Two folded steel handles hinge on this part. They nest, so it passes through four cheeks, each 1.5 mm thick with a 6.2 mm hole. Measured from the middle plane, the inner pair lies from 4.3 to 5.8 mm out and the outer pair from 6.0 to 7.5 mm. Between the inner cheeks it also carries a spring's sleeve, 8 mm long with a 6.2 mm bore.

On the far side goes a washer 1.6 mm thick and a self-locking M6 nut 7 mm high. The user sets the joint with a spanner and a No. 2 cross screwdriver.

A hard squeeze loads the hinge with 1.4 kN, shared by the two sides, and the handles swing 30 degrees thousands of times. The snips work outdoors. Allow for 50,000 a year.

The cheeks turn on this screw, so no thread may bear in them. I give it a plain 6 mm shank 15 mm long, exactly the width over the outer cheeks. The M6 thread starts beyond that, and the washer covers its run-out. Ten millimetres of thread takes washer and nut with 1.4 mm to spare.

Each side carries 700 N between cheeks whose centres are 1.7 mm apart: 700 × 1.7 / 21 = 57 MPa of bending, so 6 mm is ample. The size also gives the thin cheeks enough bearing area, at 700 / (1.5 × 6) = 78 MPa.

The head is a low dome, 9.5 mm across and 3 mm high, with little for a glove to catch on. Its cross recess is 2 mm deep. Cold heading in 23MnB4 with a rolled thread suits the quantity. Hardening resists wear, and nickel plating resists rain.

CAD program (FreeCAD, mm):

```python
"""Pivot screw. The origin is on its axis under the head, 7.5 mm out from the middle plane, and the shank points to -z."""

import math

import FreeCAD as App
import Part
from FreeCAD import Vector

PIN_D = 6
SHEET = 1.5
INNER_W, SIDE_PLAY = 8.6, 0.2  # inside of the inner channel, and the play beside what nests
OUTER_W = INNER_W + 2 * (SHEET + SIDE_PLAY)
OUTER_Z = OUTER_W / 2 + SHEET
HEAD_D, HEAD_H, HEAD_RIM = 9.5, 3, 1
CROSS_L, CROSS_W, CROSS_DEPTH, CROSS_CONE = 5, 1.1, 2, 3.4  # No. 2 cross recess, with upright wings
THREAD_L, TIP = 10, 0.6  # the thread begins outside the far cheek, and has a chamfered tip
PIVOT_SHANK = 2 * OUTER_Z
shank = PIVOT_SHANK

rise = HEAD_H - HEAD_RIM
dome_r = (HEAD_D ** 2 / 4 + rise ** 2) / (2 * rise)
dome_mid = Vector(HEAD_D / 4, 0, HEAD_H - dome_r + math.sqrt(dome_r ** 2 - (HEAD_D / 4) ** 2))
end = -(shank + THREAD_L)

top = Vector(0, 0, HEAD_H)
rim = Vector(HEAD_D / 2, 0, HEAD_RIM)
dome = Part.Arc(top, dome_mid, rim).toShape()
outline = Part.makePolygon([
    rim,
    Vector(HEAD_D / 2, 0, 0),
    Vector(PIN_D / 2, 0, 0),
    Vector(PIN_D / 2, 0, end + TIP),
    Vector(PIN_D / 2 - TIP, 0, end),
    Vector(0, 0, end),
    top,
])
profile = Part.Face(Part.Wire([dome] + outline.Edges))
screw = profile.revolve(Vector(0, 0, 0), Vector(0, 0, 1), 360)

floor = HEAD_H - CROSS_DEPTH
wing_h = CROSS_DEPTH + 1  # runs out above the dome
cross = Part.makeBox(CROSS_L, CROSS_W, wing_h, Vector(-CROSS_L / 2, -CROSS_W / 2, floor)).fuse(
    Part.makeBox(CROSS_W, CROSS_L, wing_h, Vector(-CROSS_W / 2, -CROSS_L / 2, floor))
).removeSplitter()
cone = Part.makeCone(CROSS_W / 3, CROSS_CONE / 2, CROSS_DEPTH, Vector(0, 0, floor))

result = screw.cut(cross).cut(cone)
Part.show(result)
```
